Needed: one half of the flat top of a fire pit's weather cover, 40,000 a year.

- Two halves, joined corner to corner, make a hexagon 626 mm across flats.
- The outer edges are sewn to a skirt with sides 361.4 mm long. Every seam takes 6 mm of material.
- It lies over a cold steel pit outdoors and must keep rain out. The seams are taped.
- In the carton it is folded and laid on the skirt. It has 420 x 380 mm of room there, and the two halves together may be 13 mm thick.

Half a hexagon has only straight edges, and such pieces nest head to tail in a straight strip with little waste. It is cut on a steel-rule die from 0.5 mm PVC-coated polyester, which sheds rain and does not fray.

The depth is 313 mm, half the hexagon, plus 6 mm for the middle seam and 6 mm for the skirt's: 325 mm. That fits the carton as it is. The long edge, about 744 mm with allowances, does not. So one corner is turned back on top, 100 mm along that edge, and the other end is folded underneath.

The result is about 348 x 325 mm in three layers. The folds have a 1 mm inside radius rather than a sharp crease, so each half is 5.5 mm thick and the pair takes 11 mm.

CAD program (CadQuery, mm):

```python
"""Cover top. Half of the hexagon, its long edge on y = 0; its middle layer stands on z = 0."""

from math import pi, radians, tan
import cadquery as cq

SIDES = 6
CORNER = 360 / SIDES
MITRE = tan(radians(CORNER / 2))
CLOTH, COVER_AF, ALLOWANCE = 0.5, 626, 6  # open size and seam allowance
HALF_H = COVER_AF / 2 + 2 * ALLOWANCE
TIGHT_R = 1
TOP_FOLDED = 345
TONGUE = 100
TOP_FOLD, TOP_STEP = pi * (TIGHT_R + CLOTH / 2), 2 * TIGHT_R + CLOTH
WING = 2 * (COVER_AF + 3 * ALLOWANCE) * MITRE - TONGUE - TOP_FOLDED - 2 * TOP_FOLD


def cloth_fold(radius, width):
    """Half a turn of cloth along y, from a layer on z = 0 up to the next; it bulges to -x."""
    outer = radius + CLOTH
    return (
        cq.Workplane("XZ")
        .moveTo(0, 0)
        .threePointArc((-outer, outer), (0, 2 * outer))
        .lineTo(0, 2 * outer - CLOTH)
        .threePointArc((-radius, outer), (0, CLOTH))
        .close()
        .extrude(-width)
    )


crease = (TONGUE + TOP_FOLD / 2) / MITRE
middle = (
    cq.Workplane("XY")
    .polyline([(0, 0), (TOP_FOLDED, 0), (TOP_FOLDED, HALF_H), (HALF_H * MITRE - TONGUE - TOP_FOLD, HALF_H), (0, (TONGUE + TOP_FOLD) / MITRE)])
    .close()
    .extrude(CLOTH)
)
tongue = (
    cq.Workplane("XY", origin=(0, 0, TOP_STEP))
    .polyline([(0, 0), (TONGUE, 0), (0, TONGUE / MITRE)])
    .close()
    .extrude(CLOTH)
)
wing = (
    cq.Workplane("XY", origin=(TOP_FOLDED, 0, -TOP_STEP))
    .polyline([(-WING, 0), (0, 0), (0, HALF_H), (HALF_H * MITRE - WING, HALF_H)])
    .close()
    .extrude(CLOTH)
)
wing_fold = (
    cloth_fold(TIGHT_R, HALF_H)
    .rotate((0, 0, 0), (0, 1, 0), 180)
    .translate((TOP_FOLDED, 0, CLOTH))
)

result = middle.union(cloth_fold(TIGHT_R, crease)).union(tongue).union(wing_fold).union(wing)
```
